- Axle of a small pulley that turns a thumb's tendon inside a robotic hand.
- The pulley is 2.2 mm wide and 10 mm across, with a 3.1 mm bore. It must turn freely and may not climb off.
- It lies in a flat-floored pocket of an aluminium part. The datum is that floor: the metal below it is at least 2.85 mm thick, and the pin is put in from above.
- The tendon pulls up to 70 N and turns by as much as 86°, at mid-width of the pulley.
- Slow, part-turn motion, indoors. No access once the hand is closed.
- 60 a year.

The resultant of the tendon's two runs is 2 × 70 × sin 43° = 95 N, about 1.15 mm above the pocket floor. That bends the pin with 110 N mm where it enters the floor.

I turn the pin from 303 stainless in one piece with its head. The journal is 2.95 mm for the 3.1 mm bore. Below it the shank steps down to 2.48 mm, so that a shoulder stands on the floor and sets the height without measuring. The stress at the step is 110 / (π × 2.48³ / 32) = 73 MPa, which 303 bears easily.

The shank is 2.8 mm long, so it stays inside the thinnest floor, and is bonded into a 2.5 mm reamed hole. A thread would need a slot and could work loose.

The journal is 2.35 mm long, 0.15 more than the pulley's width. A 4.8 mm head, 0.85 thick, keeps the pulley on.

The model, in build123d:

```python
"""Idler pin."""

from build123d import *

PIN_D = 3
PIN_PLAY = 0.05
PULLEY_W = 2.2
SLIP = 0.02
LEAD_IN = 0.3


def outline(points, plane=Plane.XY, radius=0):
    with BuildSketch(plane) as sketch:
        Polygon(*points, align=None)
        if radius:
            fillet(sketch.vertices(), radius)
    return sketch.sketch


def half_section(profile):
    """A turned piece's outline, as (radius, z)."""
    return outline(profile, Plane.XZ)


PIN_R = (PIN_D - PIN_PLAY) / 2


def turn(profile, bore=0):
    """Revolves an outside profile, given as (radius, z) with z rising, about a plain bore."""
    revolve(half_section([(bore / 2, profile[0][1]), *profile, (bore / 2, profile[-1][1])]), Axis.Z)


IDLER_PIN_DEPTH = 2.8
IDLER_SHANK = 2.5


def idler_pin(depth, journal, head_r, top):
    shank_r = (IDLER_SHANK - SLIP) / 2
    return [(shank_r - LEAD_IN, -depth), (shank_r, LEAD_IN - depth), (shank_r, 0), (PIN_R, 0), (PIN_R, journal), (head_r, journal), (head_r, top)]


IDLER_PIN = idler_pin(IDLER_PIN_DEPTH, PULLEY_W + 0.15, 2.4, PULLEY_W + 1)
profile = IDLER_PIN
bore = 0

with BuildPart() as part:
    turn(profile, bore)

result = part.part
```
